- Job: cover a greenhouse terminal's cabinet, shed spray to the rear, and shade a screen set into the front.
- Cabinet below: 500 mm wide outside, 440 mm deep. Its top falls 11.5 degrees from front to rear.
- Datum: the roof's underside above the front wall's outer face. The side walls' top edges lie 0.7 mm below the underside plane. The roof's seat is in that plane: the tops of the screen recess's side walls and rear flange, and of an upright plate near the back.
- Overhang, measured level: at least 75 mm in front and 10 mm behind. At the sides, no more than 5 mm each.
- The roof is joined permanently to the walls, and water must not run in at the side joints.
- People will lean on it and brush past its edges.
- Damp air, fertiliser and strong sun. 60 a year.

The roof has to shade, drain and close the top joint, so I make it one sheet with a lip down each side. It is 304, laser-cut and folded: it resists fertiliser without paint and welds to the cabinet.

The sheet is 2 mm thick, to stand up to leaning at the free front edge. It measures 554 mm along the slope, which gives about 84 mm of level overhang in front and 19 mm behind.

The lips are 13 mm deep and 501 mm apart inside, so they drop over the 500 mm cabinet with 0.5 mm a side and cover the joint. Outside they measure 505 mm.

The inside bend radius is 2 mm. A wall's corner, 0.5 mm from the lip and 0.7 mm below the sheet, just clears that curve; a 3 mm radius would lift the roof off its seat. The lips' lower corners are rounded to 7 mm, because hands and sleeves pass them. Every cut edge, the free front edge among them, is broken 0.2 mm before the sheet is folded, because a sharp one could cut a hand; the program notes this and does not model it.

CAD program (CadQuery, mm):

```python
"""Roof. Its underside on z = 0, y down the slope from the front wall."""

import cadquery as cq

BEND_R = 2
FIT = 0.5  # a side, between folded pieces that nest
WIDTH = 500
ROOF_T, ROOF_LIP, ROOF_FRONT, ROOF_REAR, ROOF_LIP_R = 2, 13, 86, 468, 7  # every cut edge is broken 0.2 before folding

half = WIDTH / 2 + FIT + ROOF_T
length = ROOF_FRONT + ROOF_REAR
base = cq.Workplane("XY", origin=(0, -ROOF_FRONT, ROOF_T - ROOF_LIP))

inside = (
    base.box(2 * (half - ROOF_T), length, ROOF_LIP - ROOF_T, centered=(True, False, False))
    .edges("|Y and >Z")
    .fillet(BEND_R)
)
roof = (
    base.box(2 * half, length, ROOF_LIP, centered=(True, False, False))
    .edges("|Y and >Z")
    .fillet(BEND_R + ROOF_T)
    .cut(inside)
    .edges("|X and <Z")
    .fillet(ROOF_LIP_R)
)

result = roof
```
